- Covers the servo that stands out of the side of a robot's elbow, and its plugs.
- Datum: the elbow axis and the housing's joint plane, square to it.
- The servo is 80 square, centred on the axis, and ends 66 beyond the plane. Its plugs reach 80 forward of the axis.
- The housing has a lip 10 high. Its outline is drawn tight round three circles: radius 74.8 on the axis, and radius 11.8 at 108 forward, 63 and 12.5 up.
- M4 threads go through the lip, 5 from the plane: in its top at 95 and 15 forward, and at the rear at axis height.
- It meets knocks, leaning fitters, dust and oil mist.
- It comes off for service. 300 a year.

The shape is a deep closed cup with a lopsided outline. Pressing it would need dies that 300 a year do not pay for. A sand casting in A356 needs only a pattern, and its thick wall takes knocks.

The wall is 6 mm at the mouth and thins to about 5 at the closed end, because the outside has more draft than the inside. The hood is 109 long and leaves 38 mm free beyond the servo.

The mouth is faced, and its inside is milled to slip over the lip with 0.2 mm of play all round. That leaves a 4 mm rim. The milling is 11 deep for a lip of 10, so the rim closes on the joint plane and not on the lip's edge.

Three M4 screws go in from outside, square to the lip, so none of them has to reach down the hood's length. They do not press the rim on the joint plane, so liquid gasket closes the joint against dust and oil mist. The rear wall has an M5 drain hole near the closed end, which a screw keeps shut in work. It is at axis height, about 70 above the hood's lowest point while the forearm is level, so the hood drains only with the forearm turned straight up.

CAD program (OpenSCAD, mm):

```openscad
// Motor hood. x runs outward along the elbow axis, with the joint plane at x = 62; forward is -y, and z is up.

$fn = 180;
eps = 0.01;

STOCK = 2.5;  // of the sand castings

SLANT = 42;  // the underside, from level
HOOD_X = [62, 171];
HOOD_NOSE = -124;
HOOD_R = 79;
HOOD_CORNER = 16;
HOOD_WALL = 6;
HOOD_LIP = 10;
HOOD_BORE = 4;
HOOD_SCREW_X = HOOD_X[0] + HOOD_LIP / 2;
HOOD_SCREW_D = 4.5;  // M4 clearance
HOOD_DRAIN_D = 5;    // M5 tapped

// Height of the slanted underside that touches a circle r about the elbow axis.
function slant_z(y, r) = -r / cos(SLANT) - y * tan(SLANT);

nose = HOOD_NOSE + HOOD_CORNER;

// Circles [y, z, r] that the hood's outline runs round.
HOOD_CIRCLES = [
    [0, 0, HOOD_R],
    [nose, HOOD_R - HOOD_CORNER, HOOD_CORNER],
    [nose, slant_z(nose, HOOD_R - HOOD_CORNER), HOOD_CORNER]
];

// Stands a yz outline, drawn in xy, at x and lets its height run along x.
module outward(x) {
    translate([x, 0, 0]) rotate([90, 0, 90]) children();
}

module hood_outline(inset = 0) {
    hull()
        for (c = HOOD_CIRCLES)
            translate([c[0], c[1]]) circle(c[2] - inset);
}

// A drafted round post whose top edge has a fillet.
module drafted_post(r, length, taper, fillet) {
    steps = 16;
    centre = [r - (length - fillet) * tan(taper) - fillet / cos(taper), length - fillet];
    rotate_extrude()
        polygon(concat(
            [[0, 0], [r, 0]],
            [for (i = [0:steps])
                let (a = taper + (90 - taper) * i / steps)
                centre + fillet * [cos(a), sin(a)]],
            [[0, length]]
        ));
}

module drafted_hood(length, taper, fillet, inset = 0) {
    hull()
        for (c = HOOD_CIRCLES)
            translate([c[0], c[1], 0])
                drafted_post(c[2] - inset, length, taper, fillet);
}

module hood_casting() {
    rim = HOOD_X[0] - STOCK;
    length = HOOD_X[1] - HOOD_X[0] + STOCK;
    difference() {
        outward(rim) drafted_hood(length, 1.4, 5);
        outward(rim) drafted_hood(length - HOOD_WALL + 1, 1, 3, HOOD_WALL);
        // stock machined off the joint plane
        translate([rim - 1, -2 * HOOD_R, -2 * HOOD_R])
            cube([STOCK + 1, 4 * HOOD_R, 4 * HOOD_R]);
    }
}

// A through hole down along -z from its mouth.
module hole(d, depth) {
    translate([0, 0, -depth - 1]) cylinder(d = d, h = depth + 2);
}

difference() {
    hood_casting();

    outward(HOOD_X[0] - eps)
        linear_extrude(HOOD_LIP + 1 + eps) hood_outline(HOOD_BORE);

    // screws
    for (y = [-95, -15])
        translate([HOOD_SCREW_X, y, HOOD_R])
            hole(HOOD_SCREW_D, HOOD_WALL + 1);
    translate([HOOD_SCREW_X, HOOD_R, 0]) rotate([-90, 0, 0])
        hole(HOOD_SCREW_D, HOOD_WALL + 1);

    // drain
    translate([HOOD_X[1] - 14, HOOD_R - 2.4, 0]) rotate([-90, 0, 0])
        hole(HOOD_DRAIN_D, HOOD_WALL + 1);
}
```
